Please design the holder for the swing's end stops. Origin on the swivel axis, which runs along y to the rear; z is up.

It hangs under a flange whose underside is at z 33 and which ends at y 45; the housing's rear wall is at y 30. Two M4 screws come down at x ±13.5, y 36, with a 4 mm dowel between them. It holds two upright M10 x 1 shock absorbers at x ±30, y 52, bodies from z 9.2 to 47.2, and two M8 x 1 switches at x ±15, y 52, 22 long from z 1.2. Both kinds are set and locked in the cell with hand tools; the absorbers have a screwdriver slot on top. A sensor box 54 x 11 x 13, centred at z 23, goes on the rear with two M3 screws at x ±6, z 20.

Below, the yoke swings up to z 15.8. Hose elbows stand out of the rear wall at x ±35, z 25, as far as y 42. An absorber pushes up with 560 N on average. 200 a year.

The blow goes upward, so the bracket presses against the flange instead of hanging on its screws. The absorber stands 7 behind the flange's edge and the screws 9 in front of it, so tipping to the rear adds about 560 × 7/9 = 440 N over the two M4.

It is a T milled from 6061-T6 plate and anodised. The foot is 36 wide, which passes between the elbows. The bar behind it is 76 x 14 and 12 high, from z 17, just above the yoke, to 29. Where it leaves the foot, beside a switch thread, it bends at about 560 × 12/209 = 32 MPa.

With the bar's top at 29, the absorbers' lock nuts sit about level with the top of the sensor box, and a spanner reaches them over it.

The foot stands 0.1 off the rear wall, so the dowel sets its place, but not its angle: the foot can turn by 0.1/18, or 0.3°, before a corner meets the wall. That moves an absorber by 34 × 0.1/18 = 0.2 at most, which does no harm. The threads for absorbers and switches are cut in the same set-up as the seat under the flange, which keeps them square to it.

The part in build123d (millimetres):

```python
"""Stop bracket. Its origin lies on the swivel axis, with y to the rear and z up. It lies along the rear wall and under the flange, which takes the blow."""

from dataclasses import dataclass
from math import radians, tan
from build123d import *

PITCH = {3: 0.5, 4: 0.7, 5: 0.8, 6: 1.0}
LEAD = 0.3  # lead-in at small seats
PRESS = 0.02  # a hole is that much under the pin that is pressed into it
BODY_W = 60
BODY_TOP = 49
FLANGE_W, FLANGE_T = 90, 16
ABSORBER_X, STOP_Y = 30, 52
ABSORBER_D = 10
PROXIMITY_X = 15
BRACKET_BOTTOM, BRACKET_FOOT_L, BRACKET_BAR, BRACKET_SCREW = 17, 36, (76, 14, 12), (13.5, 36)  # a spanner reaches the absorbers' nuts over the sensor box
BRACKET_FRONT = BODY_W / 2 + 0.1  # clear of the rear wall, so that the dowel places it; the wall only limits its turn
BRACKET_TOP, BAR_TOP, BAR_REAR = BODY_TOP - FLANGE_T, BRACKET_BOTTOM + BRACKET_BAR[2], STOP_Y + BRACKET_BAR[1] / 2
BOX_SCREW = (6, 20)
NY = (0, -1, 0)
NZ = (0, 0, -1)
BOTH = (1, -1)


@dataclass(frozen=True)
class Bore:
    """Equal holes: their mouths, their way into the metal, and the steps that they are cut in."""

    name: str
    spots: list
    along: tuple
    d: float  # of the drill; none for a counterbore or a chamfer alone
    deep: float  # of its full diameter
    point: int = 140
    tap: tuple = ()  # size, pitch, depth
    ream: tuple = ()  # diameter, depth
    seat: tuple = ()  # diameter and depth of a flat counterbore
    mouth: float = 0  # diameter of a 90 degree countersink or lead-in

    @property
    def tip(self):
        return self.deep + self.d / 2 * tan(radians(90 - self.point / 2))

    def solid(self):
        steps = [s for s in (self.seat, self.tap[::2], self.ream, (self.d, self.deep)) if s and s[0]]
        corners, z = [(0, 0)], 0
        if self.mouth:
            z = (self.mouth - (steps[0][0] if steps else 0)) / 2
            corners += [(self.mouth / 2, 0)]
        for d, depth in steps:
            if depth > z:
                corners += [(d / 2, z), (d / 2, depth)]
                z = depth
        corners += [(0, max(z, self.tip))]
        return Solid.revolve(Face(Wire.make_polygon([(r, 0, h) for r, h in corners])), 360, Axis.Z)


def tapped(name, spots, along, size, thread, pitch=None, deep=None, **more):
    pitch = pitch or PITCH[size]
    return Bore(name, spots, along, round(size - pitch, 2), deep or thread + 2 * pitch, tap=(size, pitch, thread), **more)


def reamed(name, spots, along, d, depth, **more):
    return Bore(name, spots, along, round(d - 0.2, 1), depth + 0.5, ream=(d, depth), mouth=round(d + 2 * LEAD, 1), **more)


def drill(bores):
    """Cuts a table of holes into the part that is being built."""
    for bore in bores:
        with Locations(*[Plane(spot, z_dir=bore.along) for spot in bore.spots]):
            add(bore.solid(), mode=Mode.SUBTRACT)


def outline(*corners):
    """A face through corners (x, y) or (x, y, radius)."""
    area = sum(a[0] * b[1] - b[0] * a[1] for a, b in zip(corners, corners[1:] + corners[:1]))
    face = Face(Wire.make_polygon([c[:2] for c in (corners if area > 0 else corners[::-1])]))
    for x, y, radius in (c for c in corners if len(c) == 3):
        face = face.fillet_2d(radius, [face.vertices().sort_by_distance((x, y, 0))[0]])
    return face


BRACKET_SCREWS = [(s * BRACKET_SCREW[0], BRACKET_SCREW[1]) for s in BOTH]
BRACKET_HOLES = [
    tapped("bracket screws", [(x, y, BRACKET_TOP) for x, y in BRACKET_SCREWS], NZ, 4, BRACKET_TOP - BRACKET_BOTTOM + 1.5),
    reamed("dowel", [(0, BRACKET_SCREW[1], BRACKET_TOP)], NZ, 4 - PRESS, BRACKET_TOP - BRACKET_BOTTOM + 0.5),
    tapped("shock absorbers", [(s * ABSORBER_X, STOP_Y, BAR_TOP) for s in BOTH], NZ, ABSORBER_D, BRACKET_BAR[2] + 2, pitch=1),
    tapped("proximity switches", [(s * PROXIMITY_X, STOP_Y, BAR_TOP) for s in BOTH], NZ, 8, BRACKET_BAR[2] + 2, pitch=1),
    tapped("distributor screws", [(s * BOX_SCREW[0], BAR_REAR, BOX_SCREW[1]) for s in BOTH], NY, 3, 6.5),
]


def bracket_outline():
    foot, bar, front = BRACKET_FOOT_L / 2, BRACKET_BAR[0] / 2, BAR_REAR - BRACKET_BAR[1]
    half = [(foot, BRACKET_FRONT), (foot, front, 5.5), (bar, front, 5), (bar, BAR_REAR, 5)]
    return outline(*half, *[(-x, *rest) for x, *rest in half[::-1]])


with BuildPart() as part:
    with BuildSketch(Plane.XY.offset(BRACKET_BOTTOM)):
        add(bracket_outline())
    extrude(amount=BRACKET_BAR[2])
    with BuildSketch(Plane.XY.offset(BAR_TOP)), Locations((0, BRACKET_FRONT)):
        Rectangle(BRACKET_FOOT_L, FLANGE_W / 2 - BRACKET_FRONT, align=(Align.CENTER, Align.MIN))
    extrude(amount=BRACKET_TOP - BAR_TOP)
    drill(BRACKET_HOLES)

result = part.part
```
